Under a drone's nose, a tilting camera hangs from two 5 mm risers at x = ±4.8, y = 0, and this part joins them to the body. The body offers four posts with screw holes at (±22.8, -2.75) and (±4.8, 7.65), y rearward, and a 2 mm peg at (0, -23); two cross ribs at y = -12.75 and -6.35 end level with the posts, and the body's floor is 3.8 mm above them. Risers and posts have pilot holes for thread-forming screws, 1.7 x 6 mm. A cable hatch in that floor, x from -14.5 to -3.3 and y from -2.95 to 4.95, has to be covered after its plugs are fitted, with the camera's leads passing up at x = -10, y = 7. In a drop the camera pulls 7 N, 20 mm ahead of the risers; in flight it must not nod.

Nodding is the problem: 7 N at 20 mm is 140 N mm. The screws are placed before and behind the risers, 10.4 mm apart, so they take it as a couple of about 13.5 N, on top of the 7 N itself.

The part is a 2 mm ABS plate, wide at the side screws and narrowing to a long nose that fits over the peg and lies on the body's cross ribs. The space above the plate is used for stiffness: a 1.2 mm rib runs across near the side screws, and two more of 1.2 mm run back from it between the rear screws. All rise 3.6 mm and stop 0.2 mm below the body's floor. In the drop each side screw holds at most half of 20.5 N, 18 mm outboard of its riser, which bends the cross rib with 185 N mm. That is about 30 MPa even if only the strip of plate under the rib helps, and ABS yields at about 40.

The plate covers the hatch. An open notch 3 mm wide in its rear edge takes the leads, so they are laid in sideways with their plugs already on. The underside, which is seen, is flat, and all ribs are on the core side of the mould. Their 1.2 mm is 60% of the plate's thickness. A stiffer cross rib of 1.6 mm would be 80%, and would draw a sink mark along that face.

The model, in CadQuery:

```python
"""Camera mount. A ribbed plate that covers the hatch.

Its origin lies on its underside, 34.25 mm behind the risers, with y rearward and z up: the risers stand at y = -34.25.
NOSE_FLOOR_Z and MOUNT_Z count from a level 13.2 mm above that origin.
"""

import cadquery as cq

DRAFT = 1
CLEAR_D = 1.9
NOSE_FLOOR_Z = -7.4
TILT_Y = -54.5
YOKE_BAR = (16.5, 24)
RISER_X = 4.8
CAMERA_LEAD_X = -10
CAMERA_LEAD_D = 3
BAR_Y = sum(YOKE_BAR) / 2
MOUNT_Z = -11.2
MOUNT_T = 2
MOUNT_PEG_Y = -57.3
MOUNT_SCREWS = [(22.8, -37), (RISER_X, -26.6)]  # before and behind the risers
MOUNT_HALF = [(3.8, -61, 3), (7, -45, 8), (25.6, -40, 3), (25.6, -33.5, 3), (7.5, -24.1, 2)]


def across(half):
    """A symmetric outline from its corners on the +x side."""
    return [*half, *[(-c[0], *c[1:]) for c in half[::-1]]]


def outline(corners):
    """A closed sketch through corners (x, y, radius)."""
    points = [(x, y) for x, y, _ in corners]
    sketch = cq.Sketch().polygon([*points, points[0]])
    for x, y, radius in corners:
        sketch = sketch.reset().vertices(cq.selectors.NearestToPointSelector((x, y, 0))).fillet(radius)
    return sketch.reset()


def both_sides(*points):
    return [(side * x, y) for x, y in points for side in (1, -1)]


(side_x, side_y), (_, rear_y) = MOUNT_SCREWS
top, cross = NOSE_FLOOR_Z - MOUNT_Z + MOUNT_T - 0.2, side_y - 1.3

plate = cq.Workplane("XY").placeSketch(outline(across(MOUNT_HALF))).extrude(MOUNT_T, taper=3)

# ribs that carry the risers to the four screws, 60% of the plate's thickness against sink marks; and the open notch for the leads
rib_z = MOUNT_T - 0.1
rib_end = rear_y - 0.7
cross_rib = (
    cq.Workplane("XY", origin=(0, cross, rib_z))
    .rect(2 * (side_x - 2.8), 1.2)
    .extrude(top - rib_z, taper=0.6)
)
long_ribs = (
    cq.Workplane("XY", origin=(0, (cross + rib_end) / 2, rib_z))
    .pushPoints([(-1.7, 0), (1.7, 0)])
    .rect(1.2, rib_end - cross)
    .extrude(top - rib_z, taper=0.6)
)
notch_y0, notch_y1 = rear_y - 2.2, -20
notch = (
    cq.Workplane("XY", origin=(CAMERA_LEAD_X, (notch_y0 + notch_y1) / 2, -1))
    .placeSketch(cq.Sketch().rect(CAMERA_LEAD_D, notch_y1 - notch_y0).vertices().fillet(1.4).reset())
    .extrude(MOUNT_T + 2, taper=-DRAFT)
)

mount = plate.union(cross_rib).union(long_ribs).cut(notch)

holes = (
    cq.Workplane("XY", origin=(0, 0, -1))
    .pushPoints(both_sides(*MOUNT_SCREWS, (RISER_X, TILT_Y + BAR_Y)))
    .circle(CLEAR_D / 2)
    .extrude(MOUNT_T + 1.5)
)
peg_hole = cq.Workplane("XY", origin=(0, MOUNT_PEG_Y, -1)).circle(2.2 / 2).extrude(MOUNT_T + 1.5)

result = mount.cut(holes).cut(peg_hole)
```
